The floating brush head of a sweeper hangs from the chassis on pivots. This part carries the right one. Fitters drop the whole head for belt changes, working from below. 4,000 a year.

Datum: the forward of two M5 threads in the pan's flat underside; x outboard.
- The second thread is 35 mm behind it.
- Pivot: a stud along x with an M5 thread in its outer end. Its end face is at x 23, its axis 28 mm behind and 52 mm below the datum. The stud stands inboard of this part.
- Another nut hangs 2 mm out of the pan at x 10.5, 4 mm behind the datum, 8.7 mm across.
- Free space: a castor's bracket at x −11, the chassis skirt at x 33, the rear flange 48 mm behind.
- Worst load: 140 N on the stud in any horizontal direction, when the head catches.
- Dust and damp floors.

The pivot hangs 52 mm below a flat pan, and everything must undo from below. An angle does it: a flange under the pan with two 5.5 mm holes, and a leg that hangs down outboard of the stud. The stud is screwed to the leg from outside, so head and hanger come away together after two screws on this side.

A sideways catch bends the leg at the fold: 140 N × 49 mm = 6.9 N m. At 51 mm wide and 3 mm thick that gives 90 MPa, about a quarter of S355's yield. The flange is the weaker place when the leg is pulled inboard: it carries 140 N × 50.5 mm = 7.1 N m to its screws, whose two holes leave 40 mm of width. That gives 118 MPa, a third of the yield, which still holds. Fore-and-aft loads lie in the leg's plane and matter less.

The nut hanging from the pan would keep the flange from seating. A 9.1 mm hole clears it, and the nut then guides the hanger into place while the fitter holds the head with one hand.

The part is laser-cut, bent once and zinc-plated. Its lower corners are rounded to 8 mm.

The part in FreeCAD (millimetres):

```python
"""Head hanger right. x: outboard, y: forward, z: up; the origin is on the floor, midway between the sweeper's drive wheels.
The brief's datum, the forward thread in the pan's underside, lies at (143, -144, 112)."""

import FreeCAD as App
import Part
from FreeCAD import Vector
import math

X, Y, Z = Vector(1, 0, 0), Vector(0, 1, 0), Vector(0, 0, 1)
PLATE = 3
HEAVY = 2
LIGHT = 1.5
PAN_Z = 114
UNDER_PAN = PAN_Z - HEAVY
HEAD_PIVOT = (-172, 60)
HANGER_X = 166


def holes(seats, d, depth=6):
    """Cutters that start 0.5 above each seat; a seat is a point and its outward direction."""
    return [Part.makeCylinder(d / 2, depth + 0.5, point + way * 0.5, way * -1) for point, way in seats]


def folded(x, top, end, low, y, thickness, width):
    """A strip of sheet with one bend, drawn at y and extruded backward; x and top are its outer faces."""
    inner, outer = thickness, 2 * thickness  # bend radii
    bend = Vector(x - outer, y, top - outer)
    diagonal = Vector(math.sqrt(0.5), 0, math.sqrt(0.5))

    a = Vector(end, y, top)
    b = bend + Z * outer
    c = bend + X * outer
    d = Vector(x, y, low)
    e = Vector(x - thickness, y, low)
    f = bend + X * inner
    g = bend + Z * inner
    h = Vector(end, y, top - thickness)
    profile = Part.Wire([
        Part.makeLine(a, b),
        Part.Arc(b, bend + diagonal * outer, c).toShape(),
        Part.makeLine(c, d),
        Part.makeLine(d, e),
        Part.makeLine(e, f),
        Part.Arc(f, bend + diagonal * inner, g).toShape(),
        Part.makeLine(g, h),
        Part.makeLine(h, a),
    ])
    return Part.Face(profile).extrude(Y * -width)


POST_SCREWS = [(Vector(153.5, -148, PAN_Z + LIGHT), Z)]
HANGER_SCREWS = [(Vector(143, y, UNDER_PAN - PLATE), Z * -1) for y in (-179, -144)]
M5_CLEAR = 5.5
studs = [(Vector(HANGER_X + PLATE, *HEAD_PIVOT), X)]
front = HANGER_SCREWS[1][0].y + 8

x, top, low, back = HANGER_X + PLATE, UNDER_PAN, HEAD_PIVOT[1] - 9, HEAD_PIVOT[0] - 15
part = folded(x, top, 135, low, front, PLATE, front - back)
# the two lower corners of the upright flange
corners = [e for e in part.Edges if abs(e.CenterOfMass.z - low) < 0.01 and e.BoundBox.YLength < 0.1]
part = part.makeFillet(8, corners)
part = part.cut(holes(HANGER_SCREWS + studs, M5_CLEAR) + holes(POST_SCREWS, 9.1, 8))

result = part
Part.show(result)
```
